Liquid propane must drop from between 12 and 20 bar to 5 bar or less on its way from a chiller's drier to its evaporator, at about 1.2 g/s. The restriction should also give heat to the suction line, to boil off liquid left there. From the drier's outlet mouth, which faces right, the 6 mm copper suction line lies 22 mm forward and 60 mm up, straight from 123 mm left to 31 mm right. The evaporator's vertical mouth is 113 mm left, 84 mm forward and 99 mm up. Its 2.2 mm entry leans back 30 degrees and meets the mouth's axis at that point. The drier's neck is 10 mm long. Brazed joints, 30 bar design pressure, 2,000 a year.

A long, narrow copper tube drops the pressure with nothing to wear or adjust. I use 2 mm tube with a 0.6 mm wall, so the bore is 0.8 mm, and about 1.7 m of it. The flow is an estimate until a cooling test confirms the length.

Most of that length also does the heating: 56 turns at 2.5 mm pitch cover 140 mm of the suction line. The coil's centre radius is 4.05 mm, so the turns lie on the 6 mm pipe with just a film of solder between.

The ends matter most, as braze running into a 0.8 mm bore would block it. Each tip therefore reaches 15 mm past its mouth, 5 mm beyond the drier's neck, well away from the joint. The free legs bend at 12 mm radius. The winding is closed round the line by hand at assembly.

The part in build123d (millimetres):

```python
"""Capillary. The origin is its tip inside the drier, 15 mm left of the outlet mouth; X points right, Y back and Z up."""

import math
from build123d import *

TANK_Y = 121
CORE_Z = 267.5
TUBE_PITCH = 25
TUBES_HIGH = 5
CORE_H = TUBES_HIGH * TUBE_PITCH
SHROUD_Z = CORE_H / 2 + 1
CAPILLARY = (2, 0.6)
LINE_BEND = 12
CLIP_T = 1.2
STUB_Y = 218
CROSSING_Z = 275
DRIER_D = 19
DRIER_L = 100
DRIER_X = -63
DRIER_Y = 240
DRIER_Z = CORE_Z - SHROUD_Z + CLIP_T + DRIER_D / 2
COIL_IN = (-76, TANK_Y + 35)
COIL_TOP = 314
WIND_R, WIND_PITCH, WIND_TURNS = 4.05, 2.5, 56  # the capillary is wound and soldered on the suction line, and boils off what liquid is left in it
WIND_X, WIND_Y = COIL_IN[0] + WIND_TURNS * WIND_PITCH, STUB_Y - WIND_R
CAPILLARY_DEPTH = 15  # in drier and evaporator: its tips stand clear of the braze, which would run into the bore
FEED_SLANT = 30
FEED_RISE = 26
SLANT = math.radians(FEED_SLANT)
CAPILLARY_IN = [(DRIER_X + DRIER_L - CAPILLARY_DEPTH, DRIER_Y, DRIER_Z), (WIND_X, DRIER_Y, DRIER_Z), (WIND_X, WIND_Y, DRIER_Z + 25), (WIND_X, WIND_Y, CROSSING_Z)]
CAPILLARY_OUT = [(COIL_IN[0], WIND_Y, CROSSING_Z), (COIL_IN[0], WIND_Y, COIL_TOP + FEED_RISE),
                 (COIL_IN[0], COIL_IN[1] + FEED_RISE * math.tan(SLANT), COIL_TOP + FEED_RISE), (*COIL_IN, COIL_TOP), (*COIL_IN, COIL_TOP - CAPILLARY_DEPTH)]


def swept(path, d, wall):
    with BuildPart() as tube:
        with BuildSketch(Plane(path @ 0, z_dir=path % 0)):
            Circle(d / 2)
            Circle(d / 2 - wall, mode=Mode.SUBTRACT)
        sweep(path=path)
    return tube.part


start = Vector(CAPILLARY_IN[0])
winding = Plane(Vector(WIND_X, STUB_Y, CROSSING_Z) - start, (0, -1, 0), (-1, 0, 0))
with BuildLine() as path:
    FilletPolyline(*[Vector(p) - start for p in CAPILLARY_IN], radius=LINE_BEND)
    turn = Helix(WIND_PITCH, WIND_PITCH, WIND_R, mode=Mode.PRIVATE)
    add([turn.moved(winding.location * Pos(Z=k * WIND_PITCH)) for k in range(WIND_TURNS)])
    FilletPolyline(*[Vector(p) - start for p in CAPILLARY_OUT], radius=LINE_BEND)

result = swept(path.wire(), *CAPILLARY)
```
